Six oblong vacuum pads hold a sheet of glass, steel or stone. Each needs a seal round its rim: 600 a year, plus replacements.

- Pad plate: 400 x 250 mm, corner radius 75 mm. A groove runs round it, 4 mm in from the edge, 14 mm wide and 6 mm deep.
- Inside the groove lies a rubber mat, 6 mm thick, beginning 21 mm from the plate's edge. The sheet must come to rest on it.
- Vacuum: 60 kPa in use, up to 80 kPa.
- The seal must close on slightly rough or wavy faces before the vacuum builds up, without marking glass.
- Users change it on site without tools or glue.
- Rain, dust, sun and frost.

The seal has to give way easily and then let the mat carry the sheet, so I choose closed-cell EPDM foam: soft, airtight through its body, and good outdoors. It is blown in a heated mould as one endless ring. A strip cut from sheet would have a joint, which could leak.

It is moulded 19 mm wide for a 14 mm groove. That squeeze of a quarter holds it in place and seals its foot, and it can be pulled out by hand.

The height is 18 mm: 6 mm in the groove and 12 mm above the plate. The sheet lands on the 6 mm mat when the seal has given 6 mm, a third of its height.

The upper edges are rounded to 7.5 mm, which leaves a crown 4 mm wide. It touches first, presses down with little force and follows an uneven face. The foot stays square, and the mould parts there.

The part in FreeCAD (millimetres):

```python
"""Suction pad seal."""

import FreeCAD as App
import Part
from FreeCAD import Vector

PAD, PAD_R = (400, 250), 75
PAD_FACE = 12
SEAL_INSET, SEAL_W, SEAL_SEAT, SEAL_SQUEEZE = 4, 14, 6, 5


def pad_outline(inset):
    length, width = PAD[0] - 2 * inset, PAD[1] - 2 * inset
    block = Part.makeBox(length, width, SEAL_SEAT + PAD_FACE, Vector(-length / 2, -width / 2, -SEAL_SEAT))
    corners = [e for e in block.Edges if e.BoundBox.ZLength > 1]
    return block.makeFillet(PAD_R - inset, corners)


def make_pad_seal():  # closed-cell EPDM, drawn as moulded; the groove squeezes it by a quarter
    outer = pad_outline(SEAL_INSET - SEAL_SQUEEZE / 2)
    inner = pad_outline(SEAL_INSET + SEAL_W + SEAL_SQUEEZE / 2)
    part = outer.cut(inner)
    top = [e for e in part.Edges if e.CenterOfMass.z > PAD_FACE - 0.01]
    return part.makeFillet((SEAL_W + SEAL_SQUEEZE) / 2 - 2, top)


result = make_pad_seal()
Part.show(result)
```
